- Layer of a servo motor's rotor core: 180 alike, 90 mm in all, 3.6 million a year.
- Shaft: seat 22.03 mm diameter, with a lengthwise slot 4.2 mm wide whose floor is 9.6 mm from the axis.
- Magnets: two rows of eight, end to end, glued on the outside. Inner radius 18.75 mm; 1.4 mm thick at their long edges; neighbours 1.1 mm apart.
- The rows must sit 7.5° apart to cancel cogging, with one kind of sheet for both.
- The magnets need placing during gluing without a separate jig.
- Torque: 12 N m peak to the shaft, both ways.
- The outside must run true to the shaft, as the air gap is only 0.5 mm.

One sheet can serve both magnet rows if it is not symmetrical about its key. I shift the ribs that place the magnets 3.75° off the symmetrical position. Half the sheets are then turned over about the key, which shifts their ribs the other way: 7.5° between the rows.

The eight ribs are 1 mm wide, which leaves 0.05 mm to the magnet on each side. They stand 0.8 mm high, below the magnets' 1.4 mm edges, so they stay clear of anything wound over the magnets.

The bore is 22.00 mm, 0.03 mm tight on the shaft, and this grip carries the torque. A tab 4 mm wide reaches in to 9.8 mm from the axis. It sets the angle and backs up the press fit, with 0.2 mm left at the slot's floor.

The sheet is 0.5 mm electrical steel from a progressive die. Bore and outline are cut at one station, so they are concentric.

CAD program (CadQuery, mm):

```python
"""Rotor sheet."""

import cadquery as cq

SHEET_T = 0.5
POLES = 8
CORE_D = 37.5  # the magnets' inner diameter
POLE_RIB = (1, 0.8)  # width, height
RIB_R = 0.25
SKEW = 7.5  # between the two rows; the rear half of the sheets is turned over
TAB = (4, 9.8)  # width, distance from the axis
CORE_SEAT = 22

ribs = (
    cq.Workplane("XY")
    .polarArray(CORE_D / 2, 180 / POLES + SKEW / 2, 360, POLES)
    .rect(2 * POLE_RIB[1], POLE_RIB[0])
    .extrude(SHEET_T)
    .edges("|Z")
    .fillet(RIB_R)
)

tab = (
    cq.Workplane("XY")
    .center(0, TAB[1] + 3 / 2)
    .rect(TAB[0], 3)
    .extrude(SHEET_T)
    .edges("|Z")
    .fillet(RIB_R)
)

sheet = (
    cq.Workplane("XY")
    .circle(CORE_D / 2)
    .circle(CORE_SEAT / 2)
    .extrude(SHEET_T)
    .union(ribs)
    .union(tab)
)

result = sheet
```
